- Streamlined strut that carries a pushing fan above the right side of a drone's pod. It leans 22°. Five a year.
- Datum: the fan's axis, and the centre line of the mast that leaves it toward the pod. "Ahead" is upstream.
- Duct: 354 mm across at 99 mm ahead, 321 mm at 41 mm behind; 300 mm long in all. The strut is bonded to it.
- Mast: 25.4 mm tube with a 21.2 mm bore, bonded into the strut and ending 240 mm from the axis; leads continue through it into the pod.
- Two 15.9 mm pegs rise from the pod parallel to the mast: 102 mm ahead, its end 232 mm from the axis, and 43 mm behind, ending at 250 mm. An M5 bolt crosses each, 12 mm from its end.
- The pod's curved skin, supplied as a surface, lies about 245 mm from the axis under the strut's nose and 325 mm under its tail.
- Thrust 45 N; the fan unit weighs about 3 kg.

Thrust tips the strut with 45 × 0.262 = 12 N m. Across pegs 145 mm apart that is about 81 N, so printed PA12 is strong enough, and it can follow both the duct and the pod's skin without tooling.

The profile is 261 mm long and 30 mm thick, rounded ahead and narrowed behind. Walls are 1.6 mm. Solid blocks inside surround the mast and both pegs, so bolt and tube loads do not land on thin walls. A 3 mm cross rib at 194 mm from the axis ties the sides together.

The upper end is cut to the duct with a 0.1 mm glue line. The lower end clears the pod by 0.6 mm, so the pegs carry the load and not the skin.

Tube sockets have 0.3 mm of play. Below the mast a 21.2 mm passage continues its bore for the leads. Shallow 12 mm seats give the M5 bolts and nuts flat faces.

CAD program (build123d, mm):

```python
"""Inner pylon right.

x runs from the fan's axis toward the pod, parallel to the mast, and z points upstream; z = 0 lies 19 mm ahead of the mast's centre line.
"""

import math
from bisect import bisect
from collections import namedtuple
from functools import cache
from itertools import accumulate
from build123d import *

FILM = 0.1
GAP = 0.3  # beside printed faces
RIB = 3
PRINT_WALL = 1.6
CLEAR = {3: 3.4, 4: 4.5, 5: 5.5, 6: 6.6}
Tube = namedtuple("Tube", "d wall")
CROSS_TUBE = Tube(15.875, 1.5)
ARM = Tube(25.4, 2.1)
Foil = namedtuple("Foil", "x lead chord up down")
Wing = namedtuple("Wing", "y z incidence root tip spar drag_spar plug")  # the last three are places (y, z)
FRONT = Wing(5, 452, 7, Foil(313, 0, 392, 50, 24), Foil(1080, 147, 290, 33, 18), (190, 9), (305, 6), (254, 9))
REAR = Wing(1671, 458, 3, Foil(396, 0, 470, 50, 44), Foil(1456, 411, 402, 23, 22), (222, 0), (345, 0), (282, 0))
EDGE_R = 2.5  # trailing edges
POD = [(-24, 1, 451, 459, 2), (-12, 66, 446, 560, 2.1), (40, 122, 435, 628, 2.3), (140, 178, 412, 687, 2.7),
       (300, 228, 380, 724, 3.1), (530, 262, 345, 741, 3.3), (850, 282, 322, 737, 3.4), (1150, 289, 316, 713, 3.4),
       (1450, 287, 326, 673, 3.4), (1740, 284, 360, 598, 3.2), (1980, 280, 398, 508, 2.8), (2156, 270, 427, 438, 2.2)]
BILGE = 2.4  # fullness below the widest line
RIDGE, RIDGE_WIDTH = 0.04, 0.16  # draft at crown and keel, which fades over this share of the width
HULL_STATIONS = [-23.6, -21, -15, -7, 2, 12, 26, 46, 76, 115, 165, 225, 285, 335, 364, 383, 396, 406, 417, 432, 452, 490, 570, 700, 870, 1050,
                 1230, 1380, 1480, 1545, 1592, 1628, 1654, 1674, 1693, 1717, 1752, 1805, 1875, 1950, 2020, 2075, 2105, 2126]
TAIL_ROUND = [(0.85, 1), (0.42, 0.88), (0.08, 0.52), (0, 0.18)]  # from the tail: distance and thickness, as shares of its half thickness
STUB_OVER = 40  # the wing stubs are lofted this far past the seams, and trimmed
STUB_EDGE = 7  # half thickness of the stubs' trailing edges
STUB_DRAFT, KEEL_FLARE, TAIL_RAKE = 0.05, 0.1, 0.038
ROOT_FILLET = 80
ROOT_FLARE = 100  # the rear wing's leading edge runs this far forward along the pod
Fan = namedtuple("Fan", "lip bore stack esc wire feed duct hub half_angle edges blade")
LIFT = Fan(68, 191, 36, (120, 26), 5, 6,
           [(191, 4, 6), (191, 68, 13.5), (218, 68, 13.5), (218, 44, 40), (202, 4, 6)],
           (31, 47), 16.5, (44, 7),  # the hub's radius and top; z of both edges, so far to each side of a blade's middle
           [(26, 16.5, 3.8), (70, 16.5, 3.1), (130, 16.5, 2.4), (192, 16.5, 2)])  # radius, half angle and thickness
CRUISE = Fan(153, 146, 12, (70, 18), 4, 4,
             [(118, -147, 4), (146, -60, 150), (146, 104, 100), (162, 153, 7), (175, 153, 7), (179, 80, 500), (162, -60, 190), (127, -147, 4)],
             (51, 82), 16, (79, 41),
             [(45, 12.5, 3.2), (75, 15.3, 2.8), (108, 15.8, 2.4), (146, 13.5, 2)])
ARM_Z = -19
LIFT_FANS = {"front inner": (492, 528, 465), "front outer": (932, 540, 465), "rear outer": (675, 2375, 425), "rear inner": (228, 2445, 408)}
Pylon = namedtuple("Pylon", "x y z lean pegs")
PYLONS = {"inner cruise": Pylon(351, 1780, 772, 22, (232, 250)), "outer cruise": Pylon(720, 1875, 732, 0, (200, 215))}
PYLON_THICK, PYLON_ENDS, PYLON_RIB = 30, (146, -115), 194
PEG_Z = (83, -62)
PEG_BOLT = 12
BOLT_SEAT = 14.2
MAST_END = 240
UP, DOWN = (Align.CENTER, Align.CENTER, Align.MIN), (Align.CENTER, Align.CENTER, Align.MAX)
X, Y, Z = Vector(1, 0, 0), Vector(0, 1, 0), Vector(0, 0, 1)


def sin(degrees):
    return math.sin(math.radians(degrees))


def cos(degrees):
    return math.cos(math.radians(degrees))


def at(point, z, x=None):
    """A place whose z axis points along z."""
    return Location(Plane(origin=point, x_dir=x, z_dir=z))


def bend_at(before, corner, after, radius):
    """Start, middle and end of the arc that rounds a corner."""
    u, v = (before - corner).normalized(), (after - corner).normalized()
    half = math.acos(max(u.dot(v), -1)) / 2
    reach = radius / math.tan(half)
    return corner + u * reach, corner + (u + v).normalized() * (radius / math.sin(half) - radius), corner + v * reach


def rounded(corners, close=True):
    """A wire through the corners (x, y) or (x, y, radius)."""
    points = [Vector(*c[:2]) for c in corners]
    runs = [bend_at(points[k - 1], p, points[(k + 1) % len(points)], c[2]) if len(c) > 2 else (p,) for k, (p, c) in enumerate(zip(points, corners))]
    edges = []
    for run, following in zip(runs, runs[1:] + runs[:close]):
        edges += [Edge.make_three_point_arc(*run)] if len(run) > 1 else []
        edges += [Edge.make_line(run[-1], following[0])] if (run[-1] - following[0]).length > 1e-6 else []
    return Wire(edges)


def outline(corners):
    face = Face(rounded(corners))
    return face if face.normal_at().Z > 0 else -face


def half_section(corners):
    """The corners (r, z) as a face to revolve about z."""
    return Plane.XZ * outline(corners)


def symmetric(corners):
    return [*corners, *((-c[0], *c[1:]) for c in corners[::-1])]


def radial(angle, r, z):
    """A place at radius r that looks outward."""
    return at((r * cos(angle), r * sin(angle), z), (cos(angle), sin(angle), 0), Z)


def foil_at(wing, x):
    share = (x - wing.root.x) / (wing.tip.x - wing.root.x)
    return Foil(*(a + (b - a) * share for a, b in zip(wing.root, wing.tip)))


def naca(s):
    """Half thickness of a NACA four-digit section at the share s of its chord; 1 at the thickest."""
    return 10 * (0.2969 * math.sqrt(s) - 0.126 * s - 0.3516 * s ** 2 + 0.2843 * s ** 3 - 0.1036 * s ** 4)


def depth(foil, y, side):
    """From the chord to the upper (1) or lower (-1) surface."""
    s = min(max((y - foil.lead) / (foil.chord - EDGE_R), 0), 1)
    return (foil.up if side > 0 else foil.down) * naca(s) + EDGE_R * s


def fair(rows, where):
    """A row between the rows, on curves that never overshoot them."""
    k = min(max(bisect([r[0] for r in rows], where) - 1, 0), len(rows) - 2)
    rate = lambda i, c: (rows[i + 1][c] - rows[i][c]) / (rows[i + 1][0] - rows[i][0])

    def slope(i, c):
        p, q = rate(max(i - 1, 0), c), rate(min(i, len(rows) - 2), c)
        return 2 * p * q / (p + q) if p * q > 0 else 0
    h = rows[k + 1][0] - rows[k][0]
    t = (where - rows[k][0]) / h
    return [(1 + 2 * t) * (1 - t) ** 2 * rows[k][c] + t * (1 - t) ** 2 * h * slope(k, c)
            + t * t * (3 - 2 * t) * rows[k + 1][c] + t * t * (t - 1) * h * slope(k + 1, c) for c in range(1, len(rows[0]))]


def stub_depth(wing, x, y, side):
    """The wing where it grows out of the pod: flared at the root, and drafted toward the seam."""
    root = wing.root
    inboard = root.x - x
    if wing is FRONT:
        lead = (POD[0][0] - wing.y - 1) * (1 - (x / root.x) ** 2)
        trail = root.chord + 0.1 * inboard + 0.008 * max(inboard, 0) ** 2
    else:
        lead, trail = foil_at(wing, x).lead - ROOT_FLARE * (max(inboard, 0) / 110) ** 3, math.inf
    if not lead < y < trail or inboard < -STUB_OVER:
        return 0
    crest = 0.3 * root.chord
    if y < crest:
        high = depth(root, crest * (y - lead) / (crest - lead), side)
    else:
        high = max(depth(root, y, side), STUB_EDGE) * math.sqrt(1 - max(1 - (trail - y) / (2 * STUB_EDGE), 0) ** 2)
    flare = KEEL_FLARE if wing is REAR and side < 0 else STUB_DRAFT
    high += flare * min(inboard, 70 + 0.6 * inboard) * min(high / 10, 0.4 + high / 50, 1)
    return high * math.sqrt(1 - (min(inboard + 10, 0) / (STUB_OVER - 10)) ** 2)


def lengths(line):
    return [0, *accumulate(math.dist(p, q) for p, q in zip(line, line[1:]))]


def point_at(line, run, s):
    i = min(bisect(run, s), len(line) - 1)
    t = (s - run[i - 1]) / (run[i] - run[i - 1])
    return tuple(a + t * (b - a) for a, b in zip(line[i - 1], line[i]))


def hull_rib(y):
    """The left half of the hull's section at y, from the crown down to the keel: pod and stub, with a fillet between them."""
    chord_z = lambda wing, v: wing.z - (v - wing.y) * math.tan(math.radians(wing.incidence))
    a, b = FRONT.y + FRONT.root.chord, REAR.y - ROOT_FLARE
    share = min(max((y - a) / (b - a), 0), 1)
    share = share * share * (3 - 2 * share)
    mid = (1 - share) * chord_z(FRONT, min(y, a + 100)) + share * chord_z(REAR, y)
    lean = math.radians(FRONT.incidence + (REAR.incidence - FRONT.incidence) * share)
    wing = FRONT if share < 0.5 else REAR
    along = (y - wing.y) / math.cos(math.radians(wing.incidence))
    width, belly, crown, full = fair([(math.sqrt(r[0] - POD[0][0]), *r[1:]) for r in POD], math.sqrt(y - POD[0][0]))
    quarters = []
    for side, high, n in ((1, crown - mid, full), (-1, mid - belly, BILGE)):
        pod = lambda x: (high + RIDGE * width * math.exp(-x / RIDGE_WIDTH / width) * RIDGE_WIDTH) * max(1 - (x / width) ** n, 0) ** (1 / n)
        stub = lambda x: stub_depth(wing, x, along, side)
        reach = max([width] + [x / 2 for x in range(2 * (wing.root.x + STUB_OVER)) if stub(x / 2) > 0])
        line = [(x, max(pod(x), stub(x))) for x in sorted({w * math.sin(k * math.pi / 600) for k in range(300) for w in (width, reach)})] + [(reach, 0)]
        run = lengths(line)
        corner = max([s for s, (x, _) in zip(run, line) if pod(x) > stub(x)], default=0)
        c = point_at(line, run, corner)
        flank = min(ROOT_FILLET, 2.2 * c[1], 0.8 * (run[-1] - corner), 0.9 * (wing.root.x - c[0]))
        wall = min(1.4 * flank, 0.8 * corner)
        if wall > 2:
            ends = [(point_at(line, run, corner - wall * (1 - t) ** 2), point_at(line, run, corner + flank * t * t)) for t in (k / 20 for k in range(21))]
            blend = [(u[0] + w[0] - c[0], u[1] + w[1] - c[1]) for u, w in ends]
            line = [r for s, r in zip(run, line) if s < corner - wall - 0.1] + blend + [r for s, r in zip(run, line) if s > corner + flank + 0.1]
            run = lengths(line)
        top = 0.6 * lengths([(width * math.sin(k * math.pi / 40), pod(width * math.sin(k * math.pi / 40))) for k in range(21)])[-1]
        top = max(top, 0.3 * run[-1])
        spots = [top * k / 9 for k in range(9)] + [run[-1] - (run[-1] - top) * (k / 15) ** 1.5 for k in range(15, 0, -1)]
        quarters.append([(x, side * h) for x, h in (point_at(line, run, s) for s in spots)])
    return [(x, y + h * math.sin(lean), mid + h * math.cos(lean)) for x, h in (*quarters[0], (reach, 0), *quarters[1][::-1])]


def eased(points):
    """A control polygon with its corners cut once more: the same cubic spline, on twice the points."""
    out = [points[0]]
    for a, b, c in zip(points, points[1:], points[2:]):
        out += [(a + b) / 2, (a + b * 6 + c) / 8]
    return out + [(points[-2] + points[-1]) / 2, points[-1]]


@cache
def hull_lines():
    """The faired sections, each point with its inward normal. Nose and tail end in narrow flats."""
    ribs = [hull_rib(y) for y in HULL_STATIONS]
    nose = ribs[0][len(ribs[0]) // 2][2]
    ribs.insert(0, [(0.15 * x, POD[0][0], nose + 0.15 * (z - nose)) for x, _, z in ribs[0]])
    stern = hull_rib(POD[-1][0])
    tail = stern[len(stern) // 2][2]
    ribs += [[(x, POD[-1][0] - ahead * (abs(z - tail) + STUB_EDGE / 2), tail + share * (z - tail)) for x, _, z in stern] for ahead, share in TAIL_ROUND]
    rake = lambda x, y: TAIL_RAKE * x * max(y - REAR.y - 0.5 * REAR.root.chord, 0) / (POD[-1][0] - REAR.y - 0.5 * REAR.root.chord)
    ribs = [eased([Vector(x, y - rake(x, y), z) for x, y, z in rib]) for rib in ribs]
    columns = [eased(eased(column)) for column in zip(*ribs)]
    last, keel, lines = len(columns[0]) - 1, len(columns) - 1, []
    for i in range(last + 1):
        line = []
        for j in range(keel + 1):
            step = min(2, j, keel - j)
            around = columns[j + step][i] - columns[j - step][i] if step else Vector(-1 if j else 1, 0, 0)
            along = columns[j][min(i + 1, last)] - columns[j][max(i - 1, 0)]
            line.append((columns[j][i], Y if i == 0 else -Y if i == last else along.cross(around).normalized()))
        lines.append(line)
    return lines


@cache
def hull(inset=0):
    """The left half of the pod with its two wing stubs, as one solid."""
    skin = Face.make_surface_from_array_of_points([[p + n * inset for p, n in line] for line in hull_lines()[::2]], tol=0.06, min_deg=3, max_deg=3)
    nose, crown, keel, tail = skin.edges().sort_by(Axis.Y)
    seams = [Edge.make_line(end @ 0, end @ 1) for end in (nose, tail)]
    return Solid(Shell([skin, Face(Wire([nose, seams[0]])), Face(Wire([tail, seams[1]])), Face(Wire([crown, keel, *seams]))])).fix()


def fan_place(name):
    """The frame of a lift fan or of a cruise fan on the left."""
    if name in LIFT_FANS:
        x, y, lip = LIFT_FANS[name]
        return at((x, y, lip - LIFT.lip), Z, -Y)
    pylon = PYLONS[name]
    return at((pylon.x, pylon.y + CRUISE.lip, pylon.z), -Y, (-sin(pylon.lean), 0, -cos(pylon.lean)))


def peg_places(name):
    """In the fan's frame; the cross bolt lies along a peg's z."""
    return [at((x, 0, z), Y, X) for x, z in zip(PYLONS[name].pegs, PEG_Z)]


def pylon(name, footing):
    """Streamlined strut between the duct and the footing, in the fan's frame."""
    (nose, tail), half, top, foot = PYLON_ENDS, PYLON_THICK / 2, 125, PYLONS[name].pegs[1] + 80
    widest = max(range(len(CRUISE.duct)), key=lambda k: CRUISE.duct[k][0])
    envelope = [(0, CRUISE.lip), *((c[0] + FILM, *c[1:]) for c in CRUISE.duct[widest - 1:]), (0, CRUISE.duct[-1][1] - 4)]
    profile = outline(symmetric([(2.5, tail, 2), (half, PEG_Z[1] - 20, 60), (half, nose - 28, 60), (5, nose, 5)]))
    with BuildPart() as strut:
        with BuildSketch(Plane((top, 0, 0), Y, X)):
            add(profile)
            offset(amount=-PRINT_WALL, mode=Mode.SUBTRACT)
            for z, long in ((ARM_Z, ARM.d + 4), (ARM_Z / 2 + PEG_Z[0] / 2, PRINT_WALL), *((z, CROSS_TUBE.d + 5) for z in PEG_Z)):
                with Locations((0, z)):
                    Rectangle(PYLON_THICK - PRINT_WALL, long)
        extrude(amount=foot - top)
        extrude(Plane((PYLON_RIB, 0, 0), Y, X) * profile, RIB)  # ties the walls together
        revolve(half_section(envelope), mode=Mode.SUBTRACT)
        add(fan_place(name).inverse() * Location((0, 0, 2 * GAP)) * footing, mode=Mode.SUBTRACT)
        with Locations(radial(0, MAST_END + 0.5, ARM_Z)):
            Cylinder((ARM.d + GAP) / 2, MAST_END, align=DOWN, mode=Mode.SUBTRACT)
            Cylinder(ARM.d / 2 - ARM.wall, foot, align=UP, mode=Mode.SUBTRACT)
        for peg in peg_places(name):
            with Locations(peg * at((-1, 0, 0), X)):
                Cylinder((CROSS_TUBE.d + GAP) / 2, foot, align=UP, mode=Mode.SUBTRACT)
            with Locations(peg * Location((PEG_BOLT, 0, 0))):
                Cylinder(CLEAR[5] / 2, 2 * PYLON_THICK, mode=Mode.SUBTRACT)
                with Locations(at((0, 0, BOLT_SEAT), Z), at((0, 0, -BOLT_SEAT), -Z)):
                    Cylinder(6, RIB, align=UP, mode=Mode.SUBTRACT)
    return strut.part


@cache
def make_inner_pylon_left():
    return pylon("inner cruise", hull())


result = mirror(make_inner_pylon_left(), Plane.XZ)
```
